A step counter senses a magnet that swings past a reed sensor on one pedal arm of a home stepper. The magnet is a ferrite disc, 12 mm across and 4 mm thick. It has to be carried on a 3 mm steel tab with a 10 mm hole, on the side toward the sensor, with its flat face to the sensor. The sensor's face lies 11 mm from that side of the tab. The magnet should pass 2 to 5 mm from it, and nothing may touch, though the arm can shift 0.2 mm that way. It is fitted by hand after painting, without tools, and sees the jolts of stepping. One per stepper, 60,000 a year.

With 11 mm between tab and sensor, I put the magnet's face 8 mm out, which leaves a 3 mm gap. The cup around it ends at 9 mm and stays 2 mm clear, ten times the arm's shift.

Fitting without tools calls for snaps, so I mould the holder in PP, which bends without cracking. The magnet presses past a lip that stands about 0.3 mm inside its edge and comes to rest on a narrow ledge. On the other side a hollow peg goes through the tab's hole. Two crossed slots split it into four fingers, whose barbs stand 0.35 mm outside the hole's edge. The barbs sit 3.4 mm from the cup, which allows for paint on the 3 mm tab. The cup is 16 mm across, so its base bears on the tab all round the hole and keeps the magnet square to the sensor.

The model, in CadQuery:

```python
"""Magnet holder. A cup that the magnet snaps into, with a split, barbed peg; the tab lies on z = 0."""

import cadquery as cq

TAB_T = 3
TAB_HOLE_D = 10
HOLDER_D, HOLDER_L, HOLDER_NECK, MAGNET, MAGNET_Z = 16, 9, TAB_T + 0.4, (12, 4), -8

r, neck, seat, floor = HOLDER_D / 2, TAB_HOLE_D / 2 - 0.05, MAGNET[0] / 2 + 0.02, MAGNET_Z + MAGNET[1]

# Half section (r, z) revolved about z
holder = (
    cq.Workplane("XZ")
    .polyline([
        (0, -2), (seat - 0.8, -2), (seat - 0.7, floor), (seat, floor),
        (seat + 0.05, MAGNET_Z + 0.2), (seat - 0.3, MAGNET_Z - 0.2), (seat, -HOLDER_L), (r - 0.2, -HOLDER_L),
        (r, 0), (neck, 0), (neck, HOLDER_NECK), (neck + 0.4, HOLDER_NECK), (neck + 0.4, HOLDER_NECK + 0.4),
        (neck - 0.3, TAB_T + 3), (neck - 0.95, TAB_T + 3), (neck - 1.05, 0), (0, 0),
    ])
    .close()
    .revolve(360, (0, 0, 0), (0, 1, 0))
)

slot = cq.Workplane("XY").rect(HOLDER_D, 1.8).extrude(TAB_T + 3, taper=-2)
for angle in (45, 135):
    holder = holder.cut(slot.rotate((0, 0, 0), (0, 0, 1), angle))

result = holder
```
